The arm of a spraying drone is a 40 mm tube, held at its root between two frame plates, and this part is the lower half of that clamp. With x outward along the tube's axis and zero at the clamp's middle, the lower plate's top lies at z = -32 with M4 clearance holes at (±29, ±9), the upper half of the clamp has M4 clearance holes at (±29, ±24), and the tube has a 3.1 mm hole in its underside at x = -29 to stop it turning or sliding. A rotor lifts 130 N at x = 579, so 75 N m reaches the clamp; M4 cap heads, 7 mm across and 4 mm high, stand on the plate at (-3.6, 11.3), (17.6, 14.1) and (-0.8, 32.5), or mirrored in y on other arms. It works in pesticide mist, and 1,200 are needed a year.

The clamp must turn 75 N m into push and pull along the plates, without a solid block's weight. I mill it from 6061-T6 and anodise it, as 1,200 a year doesn't pay for a die.

The body is 66 x 56 mm. Two 8 mm rings carry the tube with their middles 58 mm apart, so each takes 75 / 0.058 = 1.3 kN. Webs 2 mm thick join the rings at the sides and carry the load down to the plate.

The space between them, 50 x 52 mm, clears the two inner screw heads on either hand. The 56 mm width leaves 1 mm to the third head, so one part serves all four arms. The 5.2 mm corners suit a 10 mm cutter.

All M4 threads lie in the rings, where there is depth for them. The top face stops 0.5 mm below the tube's axis, so the screws close on the tube and not on metal. A 3 mm dowel presses into a hole at x = -29. Two 10 mm holes pass through the rings low down.

The part in FreeCAD (millimetres):

```python
"""Clamp saddle."""

import FreeCAD as App
import Part
from FreeCAD import Vector

PITCH = {3: 0.5, 4: 0.7, 5: 0.8}
BOTH = (1, -1)
QUARTERS = tuple((sx, sy) for sx in BOTH for sy in BOTH)
PIN_PRESS = 0.02  # a dowel's hole is reamed this much under size
SPLIT = 0.5  # each half of a clamp stops this far short of the tube's axis
ARM_Z = 460
PLATE_Z = 426
PLATE_T = 2
FLOOR_Z = PLATE_Z + PLATE_T
CLAMP_L = 66
CLAMP_W = 56
CLAMP_T = 8
CLAMP_WEB = 2
CLAMP_ROOM_R = 5.2
CLAMP_RING_X, CLAMP_SCREW_Y, SADDLE_SCREW_Y, CLAMP_THREAD, SADDLE_THREAD = (CLAMP_L - CLAMP_T) / 2, 24, 9, 11, 9.5
SADDLE_H = ARM_Z - FLOOR_Z
SADDLE_HOLE_D = 10
SADDLE_HOLE = (20, -24)
DOWEL_D = 3
TUBE_D = 40

X = Vector(1, 0, 0)
UP = Vector(0, 0, 1)
DOWN = Vector(0, 0, -1)


def tapped(d, depth, point, way):
    """A blind tapped hole with its tap drill's run-on, from a point along a direction."""
    thread = Part.makeCylinder(d / 2, depth, point, way)
    drill = Part.makeCylinder((d - PITCH[d]) / 2, depth + 3 * PITCH[d], point, way)
    return thread.fuse(drill).removeSplitter()


CLAMP_HOLES, SADDLE_HOLES = ([(sx * CLAMP_RING_X, sy * y) for sx, sy in QUARTERS] for y in (CLAMP_SCREW_Y, SADDLE_SCREW_Y))


def clamp_room(height):
    length, width = CLAMP_L - 2 * CLAMP_T, CLAMP_W - 2 * CLAMP_WEB
    room = Part.makeBox(length, width, height - SPLIT, Vector(-length / 2, -width / 2, -height))
    uprights = [e for e in room.Edges if e.BoundBox.ZLength > 1]
    return room.makeFillet(CLAMP_ROOM_R, uprights)


def arm_clamp_half(height):
    """Half of an arm clamp, below the tube's axis, which is x. Its webs turn the arm's moment into pull and push along the plates."""
    half = Part.makeBox(CLAMP_L, CLAMP_W, height - SPLIT, Vector(-CLAMP_L / 2, -CLAMP_W / 2, -height))
    half = half.cut(clamp_room(height))
    return half.cut(Part.makeCylinder(TUBE_D / 2, CLAMP_L, Vector(-CLAMP_L / 2, 0, 0), X))


saddle = arm_clamp_half(SADDLE_H)
holes = [tapped(4, CLAMP_THREAD, Vector(x, y, -SPLIT), DOWN) for x, y in CLAMP_HOLES]
holes += [tapped(4, SADDLE_THREAD, Vector(x, y, -SADDLE_H), UP) for x, y in SADDLE_HOLES]
holes.append(Part.makeCylinder((DOWEL_D - PIN_PRESS) / 2, SADDLE_H + 1, Vector(-CLAMP_RING_X, 0, -SADDLE_H - 1), UP))
for side in BOTH:
    start = Vector(-CLAMP_L / 2 - 1, side * SADDLE_HOLE[0], SADDLE_HOLE[1])
    holes.append(Part.makeCylinder(SADDLE_HOLE_D / 2, CLAMP_L + 2, start, X))
for hole in holes:
    saddle = saddle.cut(hole)

result = saddle.removeSplitter()
Part.show(result)
```
